- Holds the controller, memory and radio of a classroom satellite. Indoors, 200 a year.
- Datum: midway between the front columns and between the column rows; x right, y rear.
- M3 columns: (±40.0, -42.87), (-36.2, 42.87), (37.47, 42.87).
- Bus pins, 0.64 mm square: 26 columns at 2.54 mm centred on x = 0.635; rows y = 35.25, 37.79, 40.33, 42.87.
- Micro-USB socket at the front left, 5 mm long: two 0.6 mm pegs 5 mm apart; two legs 0.8 x 0.25 mm, 7.15 mm apart and 2.7 mm in front of the pegs. Its flared lip, 0.25 mm thick, hangs 0.3 mm below the board's top.
- Three-pole terminal block at the right: 0.9 mm pins, 3.5 mm pitch.
- Wire sockets: three and two 0.5 mm legs at 2 mm; two 0.64 mm square pins at 2.54 mm.
- Stack inside 100 x 100 mm.

The USB socket's lip reaches below the board's top face, so it cannot sit on the board. I let the socket overhang the front edge by 0.7 mm, so the 0.25 mm lip hangs free in front.

Its legs go into slots of 1.3 x 0.6 mm, with 0.8 mm of board left in front of them. Round holes for the 0.8 mm wide legs would need more solder to fill. The pegs sit in 0.85 mm holes.

The board is FR4, 89 x 95 x 1.6 mm, etched, drilled and routed, with 3.2 mm column holes. Bus pins and the square-pin socket use 1.0 mm holes, since a 0.64 mm pin is 0.91 mm across its corners. The round legs have 0.8 mm holes and the terminal pins 1.2 mm, each 0.3 mm over size for easy insertion and solder flow.

The holes of the three-leg socket lie near the right edge, so that it can open outward and its plug be pulled from the side.

CAD program (CadQuery, mm):

```python
"""Computer board."""

import math
import cadquery as cq

BOARD_W, BOARD_D, BOARD_T, BOARD_CORNER = 89, 95, 1.6, 2
COLUMN_HOLE = 3.2
FRONT_SPAN, REAR_SPAN, ROW_SPAN, REAR_SHIFT = 80.01, 73.66, 85.73, 0.635
COLUMNS = [(-FRONT_SPAN / 2, -ROW_SPAN / 2), (FRONT_SPAN / 2, -ROW_SPAN / 2), (REAR_SHIFT - REAR_SPAN / 2, ROW_SPAN / 2), (REAR_SHIFT + REAR_SPAN / 2, ROW_SPAN / 2)]
PITCH = 2.54
PIN_HOLE = 1.0


def row(centre, count, angle=0, pitch=PITCH):
    """Evenly spaced places about a centre, along x or turned by angle."""
    steps = [(k - (count - 1) / 2) * pitch for k in range(count)]
    return [(centre[0] + s * math.cos(math.radians(angle)), centre[1] + s * math.sin(math.radians(angle))) for s in steps]


def bus_pins(centre):
    """The 52 contacts of one bus socket, in the order of their numbers."""
    return [p for at in row(centre, BUS_WAYS) for p in row(at, 2, 90)]


BUS_WAYS = 26
BUS_AT = [(REAR_SHIFT, ROW_SPAN / 2 - 2.5 * PITCH), (REAR_SHIFT, ROW_SPAN / 2 - 0.5 * PITCH)]
SERIAL_CONNECTOR = (3, 2, (7.9, 7.6, 4.8), 2, 1.6)  # JST PH
MONITOR_CONNECTOR = (2, 2, (5.9, 7.6, 4.8), 2, 1.6)  # JST PH
LINK_CONNECTOR = (2, PITCH, (14.6, 12, 5.7), 0, 1.6)
PH_HOLE = 0.8
PH_LEGS_Y = 2.45


def legs(connector, at=(0, 0), angle=0, back=PH_LEGS_Y):
    """Where the legs of a socket stand, by back behind its middle, turned by angle."""
    turn = math.radians(angle)
    return row((at[0] - back * math.sin(turn), at[1] + back * math.cos(turn)), connector[0], angle, connector[1])


MICRO_USB = (7.4, 5.9, 2.4, 5)  # micro-USB B shell, Molex 105017-0001: width, width of its floor, height, length
USB_OVERHANG = 0.7  # its lower lip hangs in front of the board's edge
USB_AT = (-31.8, (MICRO_USB[3] - BOARD_D) / 2 - USB_OVERHANG)
USB_PEG_HOLE = 0.85
USB_PEGS = row((0, 2.35), 2, pitch=5)
USB_SLOT = (1.3, 0.6)
USB_SLOTS = row((0, -0.35), 2, pitch=7)
LINK_SOCKET_AT = (26.6, -31.5)
LINK_WIRES_X = 3.2
LINK_PINS_Y = 4.5
TERMINAL_AT, TERMINAL_POLES, TERMINAL_PITCH = (38.7, -19.5), 3, 3.5
TERMINAL_PINS = row(TERMINAL_AT, TERMINAL_POLES, 90, TERMINAL_PITCH)
TERMINAL_HOLE = 1.2
SERIAL_SOCKET_AT = (37.7, 19)
MONITOR_SOCKET_AT = (26.5, 0)
SERIAL_LEGS, MONITOR_LEGS = legs(SERIAL_CONNECTOR, SERIAL_SOCKET_AT, 90), legs(MONITOR_CONNECTOR, MONITOR_SOCKET_AT, -90)

LINK_PINS = row((LINK_SOCKET_AT[0] + LINK_WIRES_X, LINK_SOCKET_AT[1] + LINK_PINS_Y), LINK_CONNECTOR[0])

pins = [*(p for at in BUS_AT for p in bus_pins(at)), *LINK_PINS]
pegs = [(USB_AT[0] + x, USB_AT[1] + y) for x, y in USB_PEGS]
slots = [(USB_AT[0] + x, USB_AT[1] + y) for x, y in USB_SLOTS]

result = (
    cq.Workplane("XY")
    .box(BOARD_W, BOARD_D, BOARD_T, centered=(True, True, False))
    .edges("|Z")
    .chamfer(BOARD_CORNER)
    .faces(">Z")
    .workplane(origin=(0, 0, 0))
    .pushPoints(COLUMNS)
    .hole(COLUMN_HOLE)
    .pushPoints(pins)
    .hole(PIN_HOLE)
    .pushPoints(SERIAL_LEGS + MONITOR_LEGS)
    .hole(PH_HOLE)
    .pushPoints(TERMINAL_PINS)
    .hole(TERMINAL_HOLE)
    .pushPoints(pegs)
    .hole(USB_PEG_HOLE)
    .pushPoints(slots)
    .slot2D(*USB_SLOT, angle=90)
    .cutThruAll()
)
```
